An overhead manipulator hangs from four crane trolleys. This member joins two of the trolley points and carries half the machine's frame.

Measured from its mid-length:
- Trolley pins cross over it at 567 mm each way, their axes 37 mm above its top. At each pin, two clevis tabs 86 mm wide are welded to its sides and must stand 40 mm apart.
- Two cross members, 50 mm high, butt against its inner side at 128 mm each way and are welded there.
- A 3 mm cap closes each end.
- Worst upward force at one pin: 2.3 kN, with the load swung towards that corner.
- Indoor workshop, painted.
- 80 a year.

The member is a beam held at its pins and loaded at the cross members. The worst moment is 2.3 kN x (567 - 128) mm = 1.01 kN m, at the cross member.

I use rectangular tube, 40 wide and 50 high with a 5 mm wall. The 40 mm width sets the clevis gap directly, so the tabs need no spacers. The 50 mm height matches the cross members, so the joint is flush above and below. With its rounded corners the section has about 9.3 cm³, which gives 109 MPa. S355 leaves a factor of three for overload and for the welds.

The length is 1,214 mm. With both caps on it measures 1,220, which ends flush with the tabs' outer edges. Everything else is welded on, so the piece needs only two square saw cuts and no holes.

CAD program (CadQuery, mm):

```python
"""Long tube, along z from one sawn end, with its height along y; its mid-length is at z = 607."""

import cadquery as cq

FRAME_L = 1220
FRAME_TUBE = (40, 50, 5, 7.5)  # width, height, wall, corner
CAP = 3


def box_tube(section, z0, z1):
    w, h, wall, corner = section
    profile = (
        cq.Sketch()
        .rect(w, h)
        .vertices()
        .fillet(corner)
        .reset()
    )
    bore = (
        cq.Sketch()
        .rect(w - 2 * wall, h - 2 * wall)
        .vertices()
        .fillet(corner - wall)
        .reset()
    )
    outer = cq.Workplane("XY", origin=(0, 0, z0)).placeSketch(profile).extrude(z1 - z0)
    inner = cq.Workplane("XY", origin=(0, 0, z0)).placeSketch(bore).extrude(z1 - z0)
    return outer.cut(inner)


result = box_tube(FRAME_TUBE, 0, FRAME_L - 2 * CAP)
```
